In the nose of a quadcopter, a camera 20 to 21 mm wide hangs between two upright side plates, which also tie the frame's lower and top plates together. These are 27.5 mm apart. With y measured toward the tail from the craft's centre and z from the floor, M3 screws enter from below (z = 8) at y = -77.3 and -62, and from above (z = 35.5) at y = -64.6. All lie 13.2 mm from the centre line. A soft insert grips the camera and fills an opening 18.4 mm long and 13 mm high, centred on y = -65, z = 21.3. Its ends lean 30 degrees, their tops toward the tail, and its corner radii are 3 mm at the sharp corners and 6.5 mm at the blunt ones. Up to 15 N comes down from the top plate, and crashes hit the nose. A year takes 4,000.

Threads at both edges and little metal round the opening call for a strong alloy, so the plate is milled from 7075-T6 and anodised.

The M3 threads need thickness and the middle doesn't. I leave two rails 5 mm thick and 5.2 mm high, with 1 mm of metal on each side of a thread, and mill the web between them down to 3 mm. The step is a 45 degree slope. The holes are 5.6 mm deep, a little deeper than the rail, and the slope keeps metal round their ends. The threads are 4.8 mm deep.

The web's inner face is 11.7 mm from the centre line, which leaves 1.2 mm beside the widest camera for the soft insert. The outline leans back above the camera's front. Everything is symmetrical about the plate's mid-plane, so one piece fits left and right.

CAD program (build123d, mm):

```python
"""Camera plate. A web between two rails that carry the threads; the same piece serves left and right.

It is drawn lying flat: x is the craft's y (toward the tail), y is the craft's z (height above the floor),
and z = 0 is the plate's mid-plane, which stands 13.2 mm from the craft's centre line.
"""

import math
from build123d import *

SKID_H = 8
ARM_T = 5.5
UPPER_T = 2
BAY_H = 20
ARM_Z = SKID_H
UPPER_Z = ARM_Z + ARM_T
BAY_Z = UPPER_Z + UPPER_T
TOP_Z = BAY_Z + BAY_H
NOSE_SCREW_Y, CAGE_SCREW_Y, CAGE_TOP_Y = -77.3, -62, -64.6
M3 = 3
M3_PITCH = 0.5
DRILL_POINT = 140
CAGE_T, CAGE_WEB, RAIL_H = 5, 3, 5.2
CAGE_FRONT = NOSE_SCREW_Y - CAGE_T / 2
CAGE_EDGE = [(CAGE_FRONT, ARM_Z, 0), (-59, ARM_Z, 0), (-49, 25, 8), (-49, TOP_Z, 0), (-67.4, TOP_Z, 0), (-73, 29.5, 15), (CAGE_FRONT, 20, 5)]  # y, z
CAGE_TAP, CAGE_DRILL = 4.8, 5.6
WINDOW_Y, WINDOW_Z, WINDOW_L, WINDOW_H, WINDOW_LEAN = -65, 21.3, 18.4, 13, 30
WINDOW_SHARP_R, WINDOW_BLUNT_R = 3, 6.5


def tan(degrees):
    return math.tan(math.radians(degrees))


def other_side(corners):
    return [(-x, y, r) for x, y, r in reversed(corners)]


def whole(half):
    """A half outline that starts and ends on the centre line, completed."""
    return [c for c in half if c[0] or c[2]] + other_side([c for c in half if c[0]])


def outline(corners):
    """A face through the corners, each rounded by its own radius."""
    points = [Vector(x, y) for x, y, _ in corners]
    edges, ends = [], []
    for k, (point, (_, _, radius)) in enumerate(zip(points, corners)):
        back, ahead = (points[k - 1] - point).normalized(), (points[(k + 1) % len(points)] - point).normalized()
        half = math.acos(back.dot(ahead)) / 2
        run = radius / math.tan(half)
        ends.append((point + back * run, point + ahead * run))
        if radius:
            edges.append(Edge.make_three_point_arc(ends[-1][0], point + (back + ahead).normalized() * (radius / math.sin(half) - radius), ends[-1][1]))
    for k in range(len(points)):
        start, end = ends[k - 1][1], ends[k][0]
        assert (end - start).dot(points[k] - points[k - 1]) > 0, f"the radii at {corners[k - 1]} and {corners[k]} overlap"
        edges.append(Edge.make_line(start, end))
    face = Face(Wire(edges))
    return face if face.normal_at().Z > 0 else -face


def section(points):
    """Half the section of a round piece, as (radius, z), to revolve about z."""
    return Plane.XZ * Face(Wire.make_polygon(points))


def blind_hole(drill, depth, thread=0, thread_depth=0):
    """The room of a drilled, and perhaps tapped, hole from z = 0 down."""
    tapped = [(thread / 2, 0), (thread / 2, -thread_depth), (drill / 2, -thread_depth)] if thread else [(drill / 2, 0)]
    return Solid.revolve(section([(0, 0), *tapped, (drill / 2, -depth), (0, -depth - drill / 2 / tan(DRILL_POINT / 2))]), 360, Axis.Z)


def cage_window(grow=0):
    slant, high = WINDOW_H / 2 * tan(WINDOW_LEAN), WINDOW_H / 2 + grow
    long = WINDOW_L / 2 + grow / math.cos(math.radians(WINDOW_LEAN))
    slant *= high / (WINDOW_H / 2)
    corners = [(-long - slant, -high, WINDOW_SHARP_R), (long - slant, -high, WINDOW_BLUNT_R), (long + slant, high, WINDOW_SHARP_R), (-long + slant, high, WINDOW_BLUNT_R)]
    return outline([(WINDOW_Y + y, WINDOW_Z + z, r + grow) for y, z, r in corners])


CAGE_HOLES = [(NOSE_SCREW_Y, ARM_Z, -1), (CAGE_SCREW_Y, ARM_Z, -1), (CAGE_TOP_Y, TOP_Z, 1)]
RAIL_STEP = (CAGE_T - CAGE_WEB) / 2

low, high, web, rail = ARM_Z + RAIL_H, TOP_Z - RAIL_H, CAGE_WEB / 2, CAGE_T / 2
profile = [(0, ARM_Z, 0), (rail, ARM_Z, 0), (rail, low, 0), (web, low + RAIL_STEP, 0), (web, high - RAIL_STEP, 0), (rail, high, 0), (rail, TOP_Z, 0), (0, TOP_Z, 0)]
with BuildPart() as plate:
    extrude(outline(CAGE_EDGE), rail, both=True)
    extrude(Plane.ZY * outline(whole(profile)), -CAGE_FRONT + 1, both=True, mode=Mode.INTERSECT)
    for side in (1, -1):
        nose = [(CAGE_FRONT, side * web, 0), (CAGE_FRONT + RAIL_STEP, side * rail, 0), (CAGE_FRONT, side * rail, 0)]
        extrude(Plane.XZ * outline(nose), WINDOW_Z, both=True, mode=Mode.SUBTRACT)
    extrude(cage_window(), rail, both=True, mode=Mode.SUBTRACT)
    for y, z, way in CAGE_HOLES:
        with Locations(Plane((y, z, 0), z_dir=(0, way, 0))):
            add(blind_hole(M3 - M3_PITCH, CAGE_DRILL, M3, CAGE_TAP), mode=Mode.SUBTRACT)

result = plate.part
```
